The height of an air-borne wafer table is set at its two near lift pads, each on a stud that a fitter turns from above. Heights count from the granite under the pad: the pad's hollow seat, 6.5 mm in radius, has its lowest point at 10.15 mm; a fork of 0.46 mm sheet with a 6 mm slot lies on the pad at 13 mm and must keep it on the stud when the table is lifted; a frame with a 9 mm hole fills 15 to 27 mm; and the table is threaded M8 x 0.75 from 28 to 42 mm, with a 4 mm lock ring above. A chuck lies on the table's top at 46 mm, the pad is rated at 220 N, the table shifts 0.1 mm against the frame as it turns, and the clean room needs 40 studs a year.

One turned piece can be foot, spacer and adjuster. I make it from 8 mm stainless steel 303, which cuts freely and does not rust.

The lower end is rounded to 6.5 mm, like the seat, so the pad can swivel and lie flat on its film. The fork drops into a neck 5.5 mm across and 1.1 mm wide, which leaves the 0.46 mm sheet room to tilt. Even the pad's full rating gives only 220 / (π x 5.5² / 4) = 9 MPa there.

The stud is 35.5 mm long and ends 0.35 mm below the table's top, clear of the chuck. Only its upper 19.5 mm is threaded, enough for the table and the lock ring with some adjustment. The plain shank below passes the frame with 0.5 mm all round, more than the table shifts.

At a pitch of 0.75 mm, 5° of turn moves the table about 10 µm. A slot 1.6 mm wide takes the screwdriver.

The part in FreeCAD (millimetres):

```python
"""Long ball stud, upright; z = 0 is its lowest point, 10.15 mm above the granite."""

import FreeCAD as App
import Part
from FreeCAD import Vector

PAD_BALL = 13
NECK_D = 5.5
NECK_W = 1.1
NECK_Z = 2.6
STUD_M = 8
LONG_STUD = 35.5


def block(x, y, z):
    """A box between pairs of coordinates; a single size is centred."""
    (x0, x1), (y0, y1), (z0, z1) = [v if isinstance(v, tuple) else (-v / 2, v / 2) for v in (x, y, z)]
    return Part.makeBox(x1 - x0, y1 - y0, z1 - z0, Vector(x0, y0, z0))


def make_ball_stud(length):
    stud = Part.makeSphere(PAD_BALL / 2, Vector(0, 0, PAD_BALL / 2))
    stud = stud.fuse(block(STUD_M + 1, STUD_M + 1, (PAD_BALL / 2, length)))
    stud = stud.common(Part.makeCylinder(STUD_M / 2, length))
    stud = stud.cut(block(1.6, STUD_M + 1, (length - 2, length)))  # screwdriver slot
    neck = Vector(0, 0, NECK_Z)
    groove = Part.makeCylinder(STUD_M / 2 + 1, NECK_W, neck).cut(Part.makeCylinder(NECK_D / 2, NECK_W, neck))
    return stud.cut(groove).removeSplitter()


result = make_ball_stud(LONG_STUD)
Part.show(result)
```
